This part opens the jaws of hand pliers when the hand relaxes, and it sits hidden between their two hubs. About the jaw axis, each hub has a groove from 11.1 to 15.1 mm in diameter and 2.1 mm deep, facing the other, with a slot 1.3 mm wide and 5.4 mm long that leaves it tangentially, its centreline 6.6 mm from the axis; with the jaws open the slots are parallel, on opposite sides of the axis, and point the same way, and closing turns one by 39 degrees. Seen facing either groove with its slot pointing down, the slot is on the left, and closing swings the slots' outer ends toward each other. A handle held level weighs on the axis with about 60 N mm, which the part should overcome, while the shut jaws may ask no more than 400 N mm; it gets wet, and 50,000 a year are made.

Two facing ring grooves and two tangential slots suit a torsion coil with straight legs. It is coiled from 1.1 mm stainless 301 spring wire: 2.5 left-hand turns at 13.4 mm mean diameter when fitted with the jaws open, with 5 mm legs. The half turn puts the legs on opposite sides of the axis.

The coil is 2.5 x 1.15 + 1.1 = 4.0 mm high in 4.2 mm of room. Closing winds it down to 12.8 mm mean diameter, which still clears the groove's inner wall.

It is wound 38 degrees short of its fitted shape, which the model shows, and play in the slots uses about 10 of them. Free, it has 2.5 - 38 / 360 = 2.39 turns at 14.0 mm mean diameter, and it must be coiled to that. At 2.2 N mm per degree that leaves about 60 N mm open and 145 shut. The open figure only balances the handle's weight, so reopening has to be tested. More preload would add to a bending stress that is already 32 x 145 / (π x 1.1³) = 1,110 MPa shut.

The model, in FreeCAD:

```python
"""Jaw spring, in its fitted shape with the jaws open."""

import FreeCAD as App
import Part
from FreeCAD import Vector

COIL_WIRE = 1.1
COIL_D = 13.4
COIL_TURNS = 2.5
COIL_PITCH = 1.15
COIL_LEG = 5


def coil_path():
    helix = Part.makeHelix(COIL_PITCH, COIL_TURNS * COIL_PITCH, COIL_D / 2, 0, True)
    helix.translate(Vector(0, 0, -COIL_TURNS * COIL_PITCH / 2))
    coil = helix.Edges[0]
    leg = Vector(0, COIL_LEG, 0)
    start = coil.valueAt(coil.FirstParameter)
    end = coil.valueAt(coil.LastParameter)
    return Part.Wire(
        [Part.makeLine(start + leg, start), coil, Part.makeLine(end, end + leg)]
    )


path = coil_path()
profile = Part.Wire(
    Part.Circle(
        Vector(COIL_D / 2, COIL_LEG, -COIL_TURNS * COIL_PITCH / 2),
        Vector(0, -1, 0),
        COIL_WIRE / 2,
    ).toShape()
)
spring = path.makePipeShell([profile], True, True)

result = spring
Part.show(result)
```
